The back of a heated bench machine needs a removable cover that holds the mains inlet and lets the console breathe.

Seen from inside the case, with x from mid-width and z from the case's underside, in mm:
- Opening to cover: 200 wide, z 1.5 to 140.
- Fixed M4 nuts in the case at x ±90, z 20 and 120, up to 0.3 out of place.
- Mains inlet, IEC 60320 C14, centred at (50, 69): finished cut-out 27.5 × 32, two M3 screws at 20 each side of centre. It takes the push and pull of the cord's plug.
- Warm air must leave high up, and fresh air for a controller must enter low down.
- Live parts lie behind it: no opening wider than 5.
- It is metal within reach of a hand, so it needs its own earth: an M4 weld stud on the inside at (5, 69), for a wire from the case.

Quantity: 150 a year.

The cover carries little, so a flat laser cut in 1.52 mm DC01 steel, powder coated, does it without a bend. It measures 200 × 138.5 mm and fills the case's back.

For ventilation, two rows of 16 slots, each slot 40 × 4 mm, sit at z 6 to 46 and z 92 to 132. Warm air rises out of the upper row and draws fresh air in through the lower one. At 4 mm wide the slots keep fingers out, and 4 mm of steel remains between them.

The inlet fits in the plain band between the rows. Its cut-out is 27.7 × 32.2 mm, which leaves 27.5 × 32 mm once the edges are coated. Two 4.2 mm holes take M3 clinch nuts, so the inlet is screwed from outside and the plug's pull goes into steel.

The cover's own screws have 5 mm holes, to allow for the coat and the case's 0.3 mm.

Those screws bear on paint, so they are no sure earth. An M4 stud takes the earth wire: it is welded to the inner face at (5, 69), in the plain band, before coating, and its thread is masked. It needs no hole and the model leaves it out, but the cover must not go into use without it.

The model, in CadQuery:

```python
"""Rear cover. Seen from inside the case."""

import cadquery as cq

T = 1.52  # 16 gauge steel
COVER_CLEAR = {3: 3.6, 4: 5}  # clearance holes by thread: room for the coat and for the 0.3 of the case's nuts
CLINCH = {3: 4.2, 4: 5.4, 5: 6.4}  # clinch nut holes by thread
WIDTH = 200
HEIGHT = 140
COVER_SCREW_X = WIDTH / 2 - 10
REAR_SCREW_Z = (20, 120)
VENT_L, VENT_W, VENT_PITCH, VENTS = 40, 4, 8, 16
REAR_VENT_Z = (26, 112)  # fresh air for the controller below, the outlet above
INLET_AT = (50, 69)
INLET_CUT = (27.7, 32.2)
INLET_PITCH = 40


def pair(half, other=0):
    return [(-half, other), (half, other)]


REAR_SCREWS = [p for z in REAR_SCREW_Z for p in pair(COVER_SCREW_X, z)]


def vents(rows):
    points = [((i - (VENTS - 1) / 2) * VENT_PITCH, row) for row in rows for i in range(VENTS)]
    return cq.Workplane("XY").pushPoints(points).slot2D(VENT_L, VENT_W, 90).extrude(T)


screw_holes = cq.Workplane("XY").pushPoints(REAR_SCREWS).circle(COVER_CLEAR[4] / 2).extrude(T)

inlet = cq.Workplane("XY", origin=(*INLET_AT, 0)).rect(*INLET_CUT).extrude(T).edges("|Z").fillet(2)
inlet_holes = (
    cq.Workplane("XY", origin=(*INLET_AT, 0))
    .pushPoints(pair(INLET_PITCH / 2))
    .circle(CLINCH[3] / 2)
    .extrude(T)
)

cover = (
    cq.Workplane("XY", origin=(0, T, 0))
    .box(WIDTH, HEIGHT - T, T, centered=(True, False, False))
    .edges("|Z")
    .fillet(1)
    .cut(screw_holes)
    .cut(inlet)
    .cut(inlet_holes)
    .cut(vents(REAR_VENT_Z))
)

result = cover
```
